Each motor of a toy quadcopter stands up through the roof and needs a cover that lets its heat out: up to 2.1² × 0.6 = 2.6 W at full throttle.

Datum is the motor's axis, at the top of the sleeve that holds it. The sleeve is 10.8 mm across. Two lugs on it, 0.95 mm wide and 0.9 mm high, stand 60° either side of the line to the rotor and should locate the cover. The motor is 8.5 mm across and ends at 7.6 mm. Two 0.8 mm leads leave its top and must come down on the side away from the rotor, where a notch 2.2 mm wide lets them through the sleeve's wall. The roof's underside is at 1.1 mm and its top at 2.3 mm; it goes on afterwards and should hold the cover without screws. One wall of the arm passes 6.4 mm from the axis. Propeller blades sweep past at 12.5 mm.

400,000 a year, tool without slides.

The roof can trap a flange, so the cover needs no screws. I mould it in ABS as a cup 10.7 mm tall, which leaves nearly 2 mm under the blades.

The flange is 1.1 mm thick and fills the space between sleeve and roof. It is 12.8 mm across, with two flats at 12.5 mm, because the arm's wall would otherwise touch it. Six round ribs stiffen the cup.

Five slots 1.1 mm wide let heat out between the ribs. They run down through the flange, so fins on the core form them and no slide is needed; the lower ends of two of them drop over the sleeve's lugs and keep the cover from turning. The sixth place, away from the rotor, is a duct with a 2.6 mm bore, which holds both leads side by side. The lugs alone would also take the cover turned by 60° or 180°; the roof's hole, cut to the cover's outline, passes the duct on this side only.

Two small stops end 0.3 mm above the motor's rim and keep it from climbing out of its sleeve.

The model, in CadQuery:

```python
"""Motor cap, on the motor's axis, with the rotor toward +x. The top of the sleeve, the brief's datum, is at z = 2.7."""

import math
import cadquery as cq

ROOF = 1.2
RIB = 1.1
DRAFT, FINE_DRAFT = 1.0, 0.6  # on ribs, bosses and hidden walls; in holes and on slender posts
ARM_TOP = 5.0
MOTOR_D = 8.5
MOTOR_L = 20
MOTOR_Z = -9.7
SLEEVE_TOP = 2.7
CAP_R, CAP_TOP, CAP_WALL, CAP_FLANGE_R, CAP_EDGE = 5.4, 13.4, 1.1, 6.4, 0.35
CAP_FLANGE_W = 12.5  # across two flats that keep the flange off the arm's wall
CAP_RIB_D, CAP_RIB_R, CAP_SLOT_W, CAP_SLOT_TOP = 2.6, 4.8, 1.1, 11.6
DUCT_D, DUCT_BORE, DUCT_R = 4.4, 2.6, 4.3  # the motor's leads run down inside it


def tan(degrees):
    return math.tan(math.radians(degrees))


def polar(r, degrees):
    return r * math.cos(math.radians(degrees)), r * math.sin(math.radians(degrees))


def drafted(x0, x1, width, root, end, draft=DRAFT):
    """A rib or pocket that has its nominal size at its end, and grows toward its root."""
    growth = 2 * abs(end - root) * tan(draft)
    return (
        cq.Workplane("XY", origin=((x0 + x1) / 2, 0, root))
        .rect(x1 - x0 + growth, width + growth)
        .workplane(offset=end - root)
        .rect(x1 - x0, width)
        .loft(ruled=True)
    )


def pin(at, d, root, end, draft=DRAFT):
    """A boss or cored hole that is d across at its upper end, and grows toward its root."""
    height = end - root
    cone = cq.Solid.makeCone(d / 2 + height * tan(draft), d / 2, height, cq.Vector(*at, root))
    return cq.Workplane(obj=cone)


def cap_post(at, d):
    return pin(at, d, SLEEVE_TOP, CAP_TOP, FINE_DRAFT).faces(">Z").edges().chamfer(CAP_EDGE)


# body, wire duct and six ribs
cap = cap_post((0, 0), 2 * CAP_R).union(cap_post((-DUCT_R, 0), DUCT_D))
for k in range(6):
    cap = cap.union(cap_post(polar(CAP_RIB_R, 30 + 60 * k), CAP_RIB_D))

dimple = cq.Solid.makeCone(0.5, 0.8, 0.15, cq.Vector(0, 0, CAP_TOP - 0.15))
cap = cap.cut(cq.Workplane(obj=dimple))

# flange, trapped under the roof
flange_h = ARM_TOP - ROOF - SLEEVE_TOP
flange = (
    cq.Workplane("XY", origin=(0, 0, SLEEVE_TOP))
    .circle(CAP_FLANGE_R)
    .extrude(flange_h)
    .intersect(
        cq.Workplane("XY", origin=(0, 0, SLEEVE_TOP))
        .rect(3 * CAP_FLANGE_R, CAP_FLANGE_W)
        .extrude(flange_h)
    )
)
cap = (
    cap.union(flange)
    .cut(pin((0, 0), 2 * (CAP_R - CAP_WALL), SLEEVE_TOP, CAP_TOP - CAP_WALL, FINE_DRAFT))
    .cut(pin((-DUCT_R, 0), DUCT_BORE, SLEEVE_TOP, CAP_TOP - CAP_WALL, FINE_DRAFT))
)

# stops over the motor's rim
stop = drafted(MOTOR_D / 2 - 0.8, CAP_R - 0.6, RIB, CAP_TOP - CAP_WALL, MOTOR_Z + MOTOR_L + 0.3)
for a in (-90, 90):
    cap = cap.union(stop.rotate((0, 0, 0), (0, 0, 1), a))

slot = drafted(3, 7.5, CAP_SLOT_W, SLEEVE_TOP - 1, CAP_SLOT_TOP, FINE_DRAFT)
for a in range(-120, 121, 60):
    cap = cap.cut(slot.rotate((0, 0, 0), (0, 0, 1), a))

result = cap
```
